This part closes the welded steel base of a driverless vehicle and ties axles, deck and arm column to it; 200 a year. Datum is the vehicle's middle, x along it. Steel walls end below it at x ±160 to 164, x ±490 to 494 and y ±314 to 318, the last only beyond x ±254. Each axle, at x ±360, takes four M8 screws at ±26 by ±40 mm round its middle and two at y ±150, and pushes up with 1,800 N. Above stand ten 30 mm posts with M8 screws, at (±88, ±200), (465, 217), (465, -100), (350, -217) and the last three turned half round. Two locating posts have 11.8 mm spigots at (92, -85) and (-92, 85). Scanners 104 mm across pass upward at (502, -262) and (-502, 262). Cables rise near (±228, ±116). Screws below at (±140, ±270) need a straight driver. Twelve M4 screws enter from above: for two covers at (-420, -246), (0, -246), (330, -246) and (-558, 120), for two cable boxes at (-296, -5) and (-296, 155), and at all six points turned half round. Skirts limit it to 1,136 x 636 mm.

One flat plate can take every one of these points, so it is laser-cut, with its holes drilled and tapped in a jig. The axle load decides the thickness. Taken as a strip 300 mm wide between walls 326 mm apart, 1,800 N gives 147 N m. In 5 mm plate that is about 117 MPa. The cable windows leave only 60 mm of that strip, and 212 mm of the plate's whole width. At most 64% of that moment acts there, which gives about 106 MPa if it spreads evenly over the 212 mm. Bumps can double the load, so I use S355 and not S235. The 60 mm bridge between the windows may then carry up to 1.67 times its even share before it yields; a strain gauge on the first frame must show that it carries less.

Two opposite corners are notched to x 423 and y 180 for the scanners. Four windows of 80 x 172 mm pass the cables, and further windows take out weight between the load points.

The M8 holes are 9 mm, and nuts are welded under those of the posts. The locating spigots get 12 mm holes, since their posts are bored only after welding. Four 14 mm holes let a driver reach the screws below.

CAD program (FreeCAD, mm):

```python
"""Top plate. z is measured from the floor; the plate lies at 279 to 284."""

import math

import FreeCAD as App
import Part
from FreeCAD import Vector

HALF_L, HALF_W, CORNER = 570, 320, 45
SKIN = 2
IN_L, IN_W, IN_CORNER = HALF_L - SKIN, HALF_W - SKIN, CORNER - SKIN
SKIRT_TOP = 286
NOTCH_X = 423
NOTCH_Y = 180
ROOF_T, ROOF_TOP = 5, SKIRT_TOP - SKIN
ROOF_Z = ROOF_TOP - ROOF_T
WHEEL_X = 360
PROP_Y = 150
WAIST_X = 480
WAIST_Y = 232
WAIST_SEAM_X = 350
WAIST_CUT_Y = 122
SPACER = 30
PILOT_D = 12
PILOT_AT = (92, -85)
ROOF_SLOT = (80, 172, 15)
DRIVER_HOLE = 14  # for a straight driver
CLEAR = {3: 3.4, 4: 4.5, 5: 5.5, 6: 6.6, 8: 9, 10: 11}


def both(places):
    return [(turn * x, turn * y) for turn in (1, -1) for x, y in places]


def within(places, inner):
    return [(x + dx, y + dy) for x, y in places for dx, dy in inner]


def grid(x, y):
    return [(sx * x, sy * y) for sx in (-1, 1) for sy in (-1, 1)]


def ears(span):
    return [(0, s * span / 2) for s in (-1, 1)]


ROOF_PORTS = grid(228, 116)
COVER_SCREWS = [(x, -WAIST_Y - 14) for x in (-420, 0, 330)] + [(10 - IN_L, 120)]
TRAY_SCREWS = [(sx * 140, y) for sx in (-1, 1) for y in (-270, 270)]
HUB_EARS = ears(160)
LOWER_SPLITTER = (-296, 75)
AXLE = (WHEEL_X, 0)
HANGER_SCREWS = grid(26, 40)
PROP_SCREWS = [(0, y) for y in (-PROP_Y, PROP_Y)]
WAIST_POSTS = [(SPACER / 2 - WAIST_X, SPACER / 2 - WAIST_Y), (WAIST_SEAM_X, SPACER / 2 - WAIST_Y), (SPACER / 2 - WAIST_X, WAIST_CUT_Y - 22)]
COLUMN_SCREWS, PILOTS = grid(88, 200), both([PILOT_AT])
WELD_NUTS = both(WAIST_POSTS) + COLUMN_SCREWS


def outline(points, z):
    """A closed outline with square corners; a point's third number rounds its corner."""
    corners = []
    for before, p, after in zip(points[-1:] + points[:-1], points, points[1:] + points[:1]):
        corner = Vector(p[0], p[1], z)
        r = p[2] if len(p) > 2 else 0
        u = (Vector(before[0], before[1], z) - corner).normalize()
        v = (Vector(after[0], after[1], z) - corner).normalize()
        middle = corner + (u + v) * (r * (1 - math.sqrt(0.5)))
        corners.append((r, corner + u * r, middle, corner + v * r))
    edges = []
    for (r, start, middle, end), following in zip(corners, corners[1:] + corners[:1]):
        if r:
            edges.append(Part.Arc(start, middle, end).toShape())
        edges.append(Part.LineSegment(end, following[1]).toShape())
    return Part.Face(Part.Wire(edges))


def holes(places, d):
    return [Part.makeCylinder(d / 2, ROOF_T, Vector(x, y, ROOF_Z)) for x, y in places]


def windows(places, w, h, r):
    """Rectangles with round corners, through the plate at each place."""
    cuts = []
    for x, y in places:
        corners = [(x - w / 2, y - h / 2, r), (x + w / 2, y - h / 2, r), (x + w / 2, y + h / 2, r), (x - w / 2, y + h / 2, r)]
        cuts.append(outline(corners, ROOF_Z).extrude(Vector(0, 0, ROOF_T)))
    return cuts


def roof_outline(z):
    half = [(-IN_L, -IN_W, IN_CORNER), (NOTCH_X, -IN_W), (NOTCH_X, -NOTCH_Y, 10), (IN_L, -NOTCH_Y)]
    return outline(half + [(-p[0], -p[1], *p[2:]) for p in half], z)


roof = roof_outline(ROOF_Z).extrude(Vector(0, 0, ROOF_T))

cuts = windows(ROOF_PORTS, *ROOF_SLOT)
cuts += windows(both([(120, 25)]), 50, 150, 20)
cuts += windows([(0, 0)], 130, 280, 20)
cuts += windows(both([(525, 60)]), 44, 400, 15)
cuts += windows(both([(x, -282) for x in (-300, 0, 300)]), 190, 40, 15)
cuts += holes(TRAY_SCREWS, DRIVER_HOLE)
cuts += holes(PILOTS, PILOT_D)
cuts += holes(both(within([LOWER_SPLITTER], HUB_EARS) + COVER_SCREWS), 4)
cuts += holes(both(within([AXLE], HANGER_SCREWS + PROP_SCREWS)), CLEAR[8])
cuts += holes(WELD_NUTS, CLEAR[8])

result = roof.cut(cuts)
Part.show(result)
```
